- Stiffens the top of a hull's long side wall and takes the lid's screws.
- The wall is 3 mm sheet; this part lies against its inside, level with the top edge. End walls are 866 mm apart inside.
- Seven M6 lid screws, 12.5 mm from the wall: one at mid-length, the others at 135 mm spacing.
- The screws are 10 mm long and pass 2 mm of lid and a 2 mm stop ring first.
- A foam gasket lies on top and needs a flat, unbroken face at least 20 mm wide.
- Room below: keep within 27 mm of the wall, so that hull bolts with 16 mm heads, 35 mm from it, can be reached.
- Rain and mud outside; 600 a year.

Sheet of 3 mm can neither hold a thread nor seat a gasket, so the wall gets a bar along its top. Standard 25 × 6 mm S235 flat needs only a saw and a tapping drill. It is cut to 866 mm to fit between the end walls.

Six millimetres is what the screw has left after lid and ring, so an M6 thread is engaged over its own diameter and the tip ends level with the underside. The 25 mm width puts the holes on the bar's centre line, and gives the gasket more face than it asks for.

The bar ends 10 mm short of the hull bolts' axes, so their 16 mm heads and a hexagon key pass straight down beside it.

The part in build123d (millimetres):

```python
"""Side rim."""

from build123d import *

PLATE = 6
HULL_FRONT = -460
HULL_REAR = 412
HULL_T = 3
HULL_L = HULL_REAR - HULL_FRONT
RIM_W = 25
RIM_SCREWS = range(-405, 406, 135)
w = HULL_L - 2 * HULL_T
h = RIM_W
t = PLATE
holes = [(x, 0) for x in RIM_SCREWS]
d = 6
r = 0.0

with BuildPart() as plate:
    with BuildSketch():
        RectangleRounded(w, h, r) if r else Rectangle(w, h)
        if holes:
            with Locations(*holes):
                Circle(d / 2, mode=Mode.SUBTRACT)
    extrude(amount=t)

result = plate.part
```
